- Holds down one front corner of the rain cap on a charging station's head. Screws hold the cap's back.
- Datum: axis of a stud on the head's side, 0.2 mm off its face; X outward, Y up.
- Stud: 4 mm across, ends at X 1.2.
- Cap: polycarbonate. Its rim is at Y 13. Its inner wall is at X 14.1 there and leans inward by 1° going up. The wall carries an upright rib from Y 38.5 up, in line with the stud, 0.8 mm high, 3.4 mm wide at its foot and 1.8 mm at its crest.
- The cap's mould core leaves straight down.
- Post round the head: top edge at Y 21, inner wall at X 9.6.
- The cap is pushed on from above by hand, and comes off only for repair. No other force is specified.
- Outdoors, -30 to 50 °C.
- 8,000 a year, two per station.

The stud sits 14 mm inside the cap's wall and 13 mm below its rim. An arm moulded onto the cap would have to step inward on its way down, and would trap the cap's core. So the tab is a separate moulding, welded in. It is polycarbonate, because it must fuse with the cap.

The foot lies on the cap's wall from Y 34 to 60 and leans with it. A groove fits over the wall's rib: this locates the tab, and the weld starts on the rib's sloping flanks. In a groove of exactly the rib's shape, flanks, crest and wall would touch all at once, and nothing would stand proud to melt first. So the groove is 0.3 mm narrower than the rib on each flank. The flanks slope at 45°, so the foot starts 0.3 mm off the wall and sinks onto it as they melt.

The arm steps inward between Y 34 and 22, just above the post's edge, and then runs straight down beside the head. Its 4.2 mm hole takes the stud. With the head seated, this catch lies 21 mm down inside the post, out of reach.

To pass the stud, the arm bends outward by 1.2 mm. At 1.8 mm thick and 34 mm long it strains by 1.5 × 1.8 × 1.2 / 34² = 0.3%, little for polycarbonate. The first 0.4 mm is given by hand; then a bevel at the tip does the rest.

The model, in OpenSCAD:

```openscad
// Cap tab. Pierced tab that reaches down inside the post. X is outward and Y up, from the stud's axis on the tab's inner face.

$fn = 96;

DRAFT = 1;
SHELL_HALF = 100;
FACE_Z = 1030;
STUD_Y = 155;
STUD_D = 4;
CAP_Z = 1198;
CAP_PLAY = 0.5;
// a piece of its own, welded in
TAB_W = 9;
TAB_T = 1.8;
TAB_X = 86.4;
TAB_TIP = -7;
TAB_KNEE = 22;
TAB_FOOT = 34;
TAB_TOP = 60;
TAB_TONGUE = [1.8, 0.8, 176];  // tongue: wide at its crest, high, long
TAB_MELT = 0.3;  // the groove is narrower than the tongue by this on each flank, which melts in the weld

function lean(length, angle = DRAFT) = length * tan(angle);

// The tab's outer and inner face, from its tip up.
up = FACE_Z + STUD_Y - CAP_Z;
function wall(y) = SHELL_HALF + CAP_PLAY - lean(y + up) - TAB_X;
outer = [
    [TAB_T, TAB_TIP],
    [TAB_T, TAB_KNEE],
    for (y = [TAB_FOOT, TAB_TOP]) [wall(y), y]
];
inner = [
    [TAB_T - 1, TAB_TIP],
    [0, TAB_TIP + 3],
    [0, TAB_KNEE + 1],
    for (y = [TAB_FOOT + 1, TAB_TOP]) [wall(y) - TAB_T, y]
];

// Rib up the cap's inner wall, as seen from the tab: it locates the tab's foot, and the weld starts on its flanks. Inset narrows it on each flank.
module tab_tongue(inset = 0) {
    wide = TAB_TONGUE[0] - 2 * inset;
    high = TAB_TONGUE[1];
    long = TAB_TONGUE[2];
    translate([wall(TAB_FOOT), TAB_FOOT, 0])
        rotate([0, 0, DRAFT])
            translate([0, TAB_W / 2, 0])
                rotate([-90, 0, 0])
                    linear_extrude(height = long)
                        polygon([
                            [-high, -wide / 2],
                            [high, -wide / 2 - 2 * high],
                            [high, wide / 2 + 2 * high],
                            [-high, wide / 2]
                        ]);
}

module tab() {
    difference() {
        linear_extrude(height = TAB_W, center = true)
            polygon(concat(outer, [for (i = [len(inner) - 1 : -1 : 0]) inner[i]]));
        tab_tongue(TAB_MELT);
        rotate([0, 90, 0])
            translate([0, 0, -1])
                cylinder(d = STUD_D + 0.2, h = 4);
    }
}

tab();
```
